Along one side of a transfer cart, a removable panel covers the drive bay between the control cabinet, which ends at x 250, and a corner guard that begins at x 1,430. Here x is from the cart's middle and z from the floor; the frame's underside is at z 520. M8 threads wait at x 655, z 168 and 488, and at x 1,414, z 140 and 488. The drive wheel's housing has its walls at x 695 and 1,095; a fitter needs at least 350 mm of the width between them open, up to z 400. A motor at x 318 to 690 needs air; a folded splash plate, 284 wide and 326 high over its feet, will be spot welded behind the vent, centred at x 448, z 310. A bought latch takes four M4 screws on a 24 mm square at x 615, z 320. Keep 100 mm off the floor. Sixty a year.

A flat sheet is enough, as the frame's threads carry it. I laser cut 3 mm S235, 1,175 x 409, from z 110 to 519, with 4 mm to the cabinet and 1 mm to the guard.

The wheel opening runs from x 708 to 1,088 and up to z 425. It stays inside the housing's walls, so no gap shows beside them, and its upper corners have radius 8.

The vent is a chevron over a ring and crescent, 266 wide, so the splash plate covers it with 9 mm to spare at each side. Strips of metal are left between the cuts, as in a stencil, to hold the ring.

The screw holes are 10 mm for M8, which absorbs 1 mm of error in the welded frame. From x 655 to the cabinet the sheet is unsupported for 401 mm; the splash plate's folds stiffen most of that length. Four 4.5 mm holes take the latch.

The model, in build123d:

```python
"""Right skirt, drawn lying flat: x is from the cart's middle, y is the height above the floor (the brief's z), and z runs outward through the sheet from its mid-plane."""

from math import cos, radians, sin
from build123d import *

SIDES = (-1, 1)  # near and far, or left and right
CLEAR = {3: 3.4, 4: 4.5, 5: 5.5, 6: 6.6, 8: 9, 10: 11, 12: 13.5, 16: 18}
skirt_t, skirt_z, skirt_top = 3, 110, 519
gap_x, opening_z = 254, 425
right_opening = (708, 1088)
guard_w, guard_t, guard_x = 50, 5, 1480
end_x = guard_x - guard_t
post_hole = 61
screw_zs, corner_zs = (488, 168), (488, 140)
right_hangers = (655,)
skirt_hole = 10
right_vent = 448
vent_z = 320
bolt_x = 615
bolt_z = 320
bolt_holes = (24, 24)


def grid(w, h):
    return [(i * w / 2, j * h / 2) for i in SIDES for j in SIDES]


def moved(points, by):
    return [(x + by[0], y + by[1]) for x, y in points]


def outline(points, plane=Plane.XY):
    """A sketch through corners (x, y) or (x, y, radius)."""
    with BuildSketch(plane) as sketch:
        with BuildLine():
            Polyline(*[p[:2] for p in points], close=True)
        make_face()
        for x, y, radius in (p for p in points if len(p) == 3):
            fillet(sketch.vertices().sort_by_distance((x, y, 0))[0], radius)
    return sketch.sketch


corner_x = end_x - post_hole
right_screws = [(corner_x, z) for z in corner_zs] + [(x, z) for x in right_hangers for z in screw_zs]
bolt_screws = moved(grid(*bolt_holes), (bolt_x, bolt_z))


def vent():
    """A chevron over a crescent, round an oval ring that two straight bridges and a curved one hold."""
    slope, tip, bridge = radians(52), Vector(133, -14), 5
    up, inward = Vector(-cos(slope), sin(slope)), Vector(-sin(slope), -cos(slope))
    peak = tip + up * (tip.X / cos(slope))
    heel, foot = tip + inward * 42, tip + inward * (42 + bridge)
    roof = lambda p: p + up * (p.X / cos(slope))
    chevron = outline([(0, peak.Y, 62), (-tip.X, tip.Y), (-heel.X, heel.Y), (0, roof(heel).Y - 24), (heel.X, heel.Y), (tip.X, tip.Y)])
    below = outline([(0, roof(foot).Y - 24), (-foot.X, foot.Y), (-foot.X, -200), (foot.X, -200), (foot.X, foot.Y)])
    with BuildLine() as curl:
        ThreePointArc((-42, -36), (30, -96), (96, -62))
    with BuildSketch() as sketch:
        with Locations((0, -25)):
            Ellipse(94, 112)
        add(below, mode=Mode.INTERSECT)
        SlotArc(curl.edge(), bridge, mode=Mode.SUBTRACT)
        add(chevron)
        Ellipse(54, 67, mode=Mode.SUBTRACT)
        Ellipse(23, 33)
    return sketch.sketch


side = 1
opening = right_opening
vent_x = right_vent
screws = right_screws
small = bolt_screws

x0, x1 = sorted((side * gap_x, side * (guard_x - guard_w - 1)))
a, b = opening
with BuildPart() as skirt:
    extrude(outline([(x0, skirt_z, 2), (a, skirt_z, 2), (a, opening_z, 8), (b, opening_z, 8), (b, skirt_z, 2), (x1, skirt_z, 2), (x1, skirt_top, 2), (x0, skirt_top, 2)]), skirt_t / 2, both=True)
    extrude(Pos(vent_x, vent_z) * vent(), skirt_t, both=True, mode=Mode.SUBTRACT)
    with Locations(*screws):
        Hole(skirt_hole / 2)
    for point in small:
        with Locations(point):
            Hole(CLEAR[4] / 2)

result = skirt.part
```
